- Buoyant pad on the outer face of each end cap of an ROV's camera drum. It adds lift at the nose and takes knocks.
- Datum: the drum's axis at the cap's flat face, which is 100 mm across.
- Two M3 holes, 4.8 deep, 34 mm above and below the axis. The pad's centre hangs 2 mm below the axis, on both sides of the vehicle.
- A lug stands 17 mm out from the face, 17 to 34 mm aft of the axis and 21 mm up and down. The heads of its screws reach forward to 10.5 mm aft.
- The hull's front face is 35.5 mm aft.
- A thruster's duct comes within 14 mm of the cap's face.
- The float's underside is 46 mm above the axis, right over the pad.
- The pad must slide off forward once unscrewed.
- 1.0 MPa of water pressure.
- 500 a year, one shape for port and starboard.

Lift under 1.0 MPa calls for rigid closed-cell foam. I let polyurethane foam rise in a shut mould under a flat lid, which gives the rounded outside without milling.

The disc is 95 mm across. Hung 2 mm low, its edge reaches 49.5 mm and stays on the cap's 50 mm flat. Its top, 45.5 mm up, stays 0.5 mm under the float. It is 13.3 mm thick, inside the 14 mm up to the duct, and its side tapers and ends in a round.

Aft it is cut off at 31 mm, short of the hull, with a notch from 9.5 mm round the lug. The notch is 24 mm up and down: with the 2 mm drop, 22 mm is left beside a lug of 21. It is open aft, so the pad can leave forward.

The screws pass through slots that allow 2 mm either way. Turned over for the other side, the same pad still hangs low. Wider slots on the outside seat the washers, and all slots have draft.

CAD program (CadQuery, mm):

```python
"""Cheek. The origin is the pad's own centre on the cap's flat face, 2 mm below the drum's axis; x points aft, z outward."""

import cadquery as cq

SIDES = (1, -1)
DRUM_Y = -123.5
HULL_END = 88
GROMMET = (8.5, 5, 12, 1.5)
DRUM_SPACER = (6, 4.3, 20)
LUG_FACE = -HULL_END - DRUM_Y - GROMMET[3]
CAP_LUG = (LUG_FACE - DRUM_SPACER[2] + 2 * GROMMET[3], LUG_FACE, 21, 25.5)  # from x, to x, half its height, its top as counted from the cap's shoulder, 8.5 inward of the flat face
CHEEK_SCREW_R = 34
CHEEK_D, CHEEK_THICK, CHEEK_DROP = 95, 13.3, 2
CHEEK_OUTSIDE = [(CHEEK_D, 0), (CHEEK_D - 4, 10.5), (CHEEK_D - 10.5, CHEEK_THICK, 3.5)]
CHEEK_NOTCH = (CAP_LUG[0] - 7.5, 24, 31)  # round the lug and its screws: from x, half its height; x where the cheek ends
CHEEK_SLOT, CHEEK_SEAT = 4, (8, 12)  # for a screw, and for its head: width, z. Unscrewed, the cheek slides off forward and frees the front duct


def notch(draft):
    """The notch's section, with its outside and inside corners rounded."""
    start, high, end = CHEEK_NOTCH
    corners = [(start - draft, -high - draft), (end - draft, -high - draft), (end - draft, -CHEEK_D), (CHEEK_D, -CHEEK_D), (CHEEK_D, CHEEK_D),
               (end - draft, CHEEK_D), (end - draft, high + draft), (start - draft, high + draft)]
    return cq.Sketch().polygon([*corners, corners[0]]).vertices().fillet(3).reset()


(foot_d, foot_z), (rim_d, rim_z), (top_d, top_z, rim_r) = CHEEK_OUTSIDE
cheek = (
    cq.Workplane("XZ")
    .moveTo(0, foot_z)
    .lineTo(foot_d / 2, foot_z)
    .lineTo(rim_d / 2, rim_z)
    .radiusArc((top_d / 2, top_z), -rim_r)
    .lineTo(0, top_z)
    .close()
    .revolve(360, (0, 0), (0, 1))
)
cheek = cheek.cut(
    cq.Workplane("XY")
    .placeSketch(notch(0), notch(0.5).moved(cq.Location((0, 0, CHEEK_THICK))))
    .loft()
)
for wide, z in ((CHEEK_SLOT, 0), CHEEK_SEAT):  # slots, so that it serves either side
    cheek = cheek.cut(
        cq.Workplane("XY", origin=(0, 0, z))
        .pushPoints([(0, side * CHEEK_SCREW_R) for side in SIDES])
        .slot2D(2 * CHEEK_DROP + wide, wide, 90)
        .extrude(CHEEK_THICK - z, taper=-1.5)
    )

result = cheek
```
